A desktop mill needs a small right-angled bracket in six places, 2,400 a year. Four are feet between the base beam's sides and the bench. Two stand at the foot of the column, on the beam's top. Every joint is an M5 screw 10 mm from the inner corner of the two joined faces; the screw heads are 9 mm across and must be reached straight on with a hex key. The beam's top is two faces 20 mm wide, one on each side of its channel; its sides are 40 mm high, and the column's front is 80 mm wide. The column's two brackets also stop the moving carriage 21 mm in front of the column. The carriage's plate travels 2.5 mm above the beam, with a 0.3 mm chamfer on its lower edge. If the motor stalls against the stop, each bracket takes 190 N.

The bracket has to hold its right angle under load and stop a carriage, so two side webs join its flanges. Die casting in A380 makes flanges, webs and pocket in one shot, and 2,400 a year can carry a die.

Legs are 21 mm long, as the stop asks, and 20 mm wide. Flanges are 3 mm thick and the webs about 2 mm. The pocket between the webs is open towards the diagonal, so a key reaches both screws straight on.

A 3 mm flange alone would catch the chamfered plate by only 0.2 mm. The webs therefore end square, 4 mm high, and catch it by 1.2 mm. About 8 mm² then takes 190 N, or about 24 MPa.

In the die the corner points up. The outer sides have 1.5 degrees of draft and the core 3 degrees, so the casting releases. The 5.5 mm holes stand at 45 degrees to the pull and are drilled afterwards in a jig.

The part in FreeCAD (millimetres):

```python
"""Corner bracket."""

import math
import FreeCAD as App
import Part
from FreeCAD import Vector

PITCH = 20


def tan(degrees):
    return math.tan(math.radians(degrees))


ANGLE_HOLE = 5.5
CORNER_LEG, CORNER_W, CORNER_T, CORNER_WEB, CORNER_R = 21, 20, 3, 2, 1
CORNER_LIP = 4  # square ends of the webs; those at the column stop the Y carriage
CORNER_DRAFT, CORNER_CORE_DRAFT = 1.5, 3
CORNER_TIP = CORNER_LEG / math.sqrt(2)
CORNER_TOE = CORNER_T / math.sqrt(2)


def prism(points, reach):
    """A closed outline, extruded by reach to both sides of its plane."""
    face = Part.Face(Part.makePolygon(points + points[:1]))
    return face.translated(-reach).extrude(reach * 2)


def corner_pocket():
    """The hollow between the two webs."""
    tip, toe, core, lean = CORNER_TIP, CORNER_TOE, CORNER_W / 2 - CORNER_WEB, tan(CORNER_CORE_DRAFT)
    roof = [(-tip, -2 * toe), (tip, -2 * toe), (0, tip - 2 * toe)]
    sides = [(-core - toe * lean, -2 * toe), (core + toe * lean, -2 * toe), (core - (tip + toe) * lean, tip), (-core + (tip + toe) * lean, tip)]
    pocket = prism([Vector(x, 0, z) for x, z in roof], Vector(0, CORNER_W / 2, 0))
    pocket = pocket.common(prism([Vector(0, y, z) for y, z in sides], Vector(tip, 0, 0)))
    return pocket.makeFillet(CORNER_R, [e for e in pocket.Edges if e.CenterOfMass.z > -toe])


def corner_casting():
    """As it lies in the die: the corner points up, and the parting is z = 0."""
    tip, toe, side, pocket = CORNER_TIP, CORNER_LIP / math.sqrt(2), CORNER_W / 2, corner_pocket()
    outline = [(-tip + toe, -toe), (tip - toe, -toe), (tip, 0), (0, tip), (-tip, 0)]
    part = prism([Vector(x, 0, z) for x, z in outline], Vector(0, side, 0))
    part = part.makeFillet(CORNER_R, [e for e in part.Edges if e.CenterOfMass.z > tip - 0.01])
    half = [(side - 2 * toe * tan(CORNER_DRAFT), -2 * toe), (side, 0), (side - tip * tan(CORNER_DRAFT), tip)]
    sides = half + [(-y, z) for y, z in reversed(half)]
    part = part.common(prism([Vector(0, y, z) for y, z in sides], Vector(tip, 0, 0)))
    return part.cut(pocket)


def corner_holes():
    """The middle of each hole on its outer face, and the way out of that face."""
    run = PITCH / 2 / math.sqrt(2)
    return [(Vector(s * run, 0, CORNER_TIP - run), Vector(s, 0, 1).normalize()) for s in (-1, 1)]


casting = corner_casting()
holes = [Part.makeCylinder(ANGLE_HOLE / 2, CORNER_T + 0.5, at, -out) for at, out in corner_holes()]

result = casting.cut(holes)
Part.show(result)
```
